Two cameras hang in a drone's belly and look straight down; this part carries them on soft dampers. Datum: the middle between the cameras, in the plane of their backs; x sideways, y aft, z up, in mm.

1. Daylight camera: 42 square, at y −25, held by a 1/4-20 screw through its centre; cable socket 7 x 4 at (−13, −15).
2. Thermal camera: 45 square, at y 25, held by four M2 screws at ±16 round its centre; cable socket 7 x 4 in the centre.
3. Dampers: four, at x ±44, y ±38. Necks of 7, with grooves for a plate 1.5 thick; their lower shoulders lie at z −37.
4. Rubber stops, 9 wide and 40 long, at x ±34, y 0, 3 below the damper shoulders, catch this part on hard landings.
5. Load: 0.5 kg, cameras included, at 4 g and in landings at 2 m/s.
6. 1,000 a year.

The dampers grip 1.5 mm sheet, so I bend the whole bracket from one piece of it. Aluminium 5052-H32 takes the 1.5 mm inside radius without cracking and is light.

A hat section fits the task. The cameras hang under its top, 52 mm wide inside, which leaves 3.5 mm beside the larger one. Two walls lead down to feet at z −37, where the dampers sit. That brings the dampers down beside the cameras, so the load swings less than it would below a high mount.

The feet reach x ±52. Between the dampers they are cut back to x ±39 over 56 mm, which leaves four lugs and saves weight. The remaining strip still covers the rubber stops. The top has a 6.6 mm hole for the camera screw, four of 2.4 mm for the thermal camera, and two of 10 mm through which the cables plug in.

The model, in FreeCAD:

```python
"""Camera bracket."""

import FreeCAD as App
import Part
from FreeCAD import Vector

FLOOR_Z = -25
CAMERAS_Y = (329, 379)
THERMAL_SCREWS, DAYLIGHT_SOCKET = 16, (-13, 10)
BRACKET_T, BRACKET_R, BRACKET_W, BRACKET_Z, BRACKET_FOOT, BRACKET_CORNER = 1.5, 1.5, 52, 24, 52, 4
BRACKET_Y, BRACKET_L, BRACKET_NOTCH = sum(CAMERAS_Y) / 2, 96, (39, 56)
CAMERA_BALL = (14, 12, 7, 1.6)
CAMERA_DAMPERS = [(s * 44, BRACKET_Y + k * 38) for s in (1, -1) for k in (1, -1)]
BRACKET_DROP = BRACKET_Z - FLOOR_Z - CAMERA_BALL[1]


def make_camera_bracket():
    """A hat section; the cameras hang from the underside of its top, which is z = 0."""
    inner, outer = BRACKET_W / 2, BRACKET_W / 2 + BRACKET_T
    bottom, foot_top = -BRACKET_DROP, BRACKET_T - BRACKET_DROP
    half = [(BRACKET_FOOT, bottom), (BRACKET_FOOT, foot_top), (outer, foot_top), (outer, BRACKET_T)]
    under = [(-inner, 0), (-inner, bottom), (-BRACKET_FOOT, bottom)]
    profile = half + [(-x, z) for x, z in reversed(half[1:])] + under[::-1] + [(inner, 0), (inner, bottom)]
    points = [Vector(x, -BRACKET_L / 2, z) for x, z in profile]
    bracket = Part.Face(Part.makePolygon(points + points[:1])).extrude(Vector(0, BRACKET_L, 0))

    # inside and outside of the bends
    bracket = bracket.makeFillet(BRACKET_R, bend_edges(bracket, [(outer, foot_top), (inner, 0)]))
    bracket = bracket.makeFillet(BRACKET_R + BRACKET_T, bend_edges(bracket, [(inner, bottom), (outer, BRACKET_T)]))

    # corners of the feet
    corners = [e for e in bracket.Edges
               if abs(e.CenterOfMass.x) > BRACKET_FOOT - 1 and abs(e.CenterOfMass.y) > BRACKET_L / 2 - 1]
    bracket = bracket.makeFillet(BRACKET_CORNER, corners)

    holes = [Part.makeCylinder(d / 2, BRACKET_DROP + BRACKET_T + 2, Vector(x, y, -BRACKET_DROP - 1))
             for x, y, d in bracket_holes()]
    return bracket.cut(holes + bracket_notches()).removeSplitter()


def bend_edges(shape, places):
    """The lengthwise edges at the given (x, z), on both sides."""
    return [e for e in shape.Edges
            if abs(e.CenterOfMass.y) < 0.01
            and any(abs(abs(e.CenterOfMass.x) - x) < 0.01 and abs(e.CenterOfMass.z - z) < 0.01 for x, z in places)]


def bracket_notches():
    """They leave each foot as two lugs."""
    height = BRACKET_DROP + BRACKET_T + 2
    notches = []
    for x in (BRACKET_NOTCH[0], -BRACKET_NOTCH[0] - BRACKET_FOOT):
        box = Part.makeBox(BRACKET_FOOT, BRACKET_NOTCH[1], height, Vector(x, -BRACKET_NOTCH[1] / 2, -BRACKET_DROP - 1))
        upright = [e for e in box.Edges if e.BoundBox.ZLength > height - 1]
        notches.append(box.makeFillet(BRACKET_CORNER, upright))
    return notches


def bracket_holes():
    day, thermal = (y - BRACKET_Y for y in CAMERAS_Y)
    return [(0, day, 6.6), (DAYLIGHT_SOCKET[0], day + DAYLIGHT_SOCKET[1], 10), (0, thermal, 10),  # 1/4-20 camera screw, and the two sockets
            *((s * THERMAL_SCREWS, thermal + k * THERMAL_SCREWS, 2.4) for s in (1, -1) for k in (1, -1)),
            *((x, y - BRACKET_Y, CAMERA_BALL[2]) for x, y in CAMERA_DAMPERS)]


result = make_camera_bracket()
Part.show(result)
```
